This member joins the two tilt arms of a camera cradle and carries the camera's tray. The arms are 5 mm thick with their outer faces 174 mm apart, and each grips it in a 20.1 mm bore and is clocked by a 2 mm radial pin from the front, at the middle of the arm's thickness; two clamps of 20.04 mm bore hold the tray 28 mm either side of the centre and must be able to slide 5 mm. Only one arm is driven, with up to 1 N m, so the other has to follow without visible lag, and the tray's load reaches 33 N in a hard landing; the piece flies in dry air, and 200 a year are needed.

Twist decides this part, since one arm drives the other through it. A 20 × 1.5 mm tube has a polar moment of 7,500 mm⁴. At 1 N m over the 164 mm between the arms it twists 1,000 × 164 / (26,000 × 7,500) = 0.0008 rad, or 0.05 degrees, too little to see in a picture. Bending hardly counts: 16.5 N at each clamp gives about 2.5 MPa.

The tube weighs 41 g, where a solid bar would weigh 148 g. It is 20 mm outside, so the clamps slide freely until tightened and the arms' bores leave room for adhesive.

It is sawn from 6061, faced to 174 mm and chamfered 0.3 mm. The two pin holes, 2.5 mm from the ends and through one wall only, are drilled and reamed in one jig, because they set both arms to the same angle.

The model, in CadQuery:

```python
"""Cross tube."""

import cadquery as cq

LEAD_IN = 0.3
TUBE_D = 20
TUBE_WALL = 1.5
ARM_Y = 87
ARM_T = 5
PIN_HOLE = 2.02

tube = (
    cq.Workplane("XY")
    .circle(TUBE_D / 2)
    .extrude(ARM_Y, both=True)
    .edges("%CIRCLE")
    .chamfer(LEAD_IN)
    .faces(">Z")
    .workplane()
    .hole(TUBE_D - 2 * TUBE_WALL)
)
pin_holes = (
    cq.Workplane("YZ")
    .pushPoints([(0, way * (ARM_Y - ARM_T / 2)) for way in (-1, 1)])
    .circle(PIN_HOLE / 2)
    .extrude(-TUBE_D)
)

result = tube.cut(pin_holes)
```
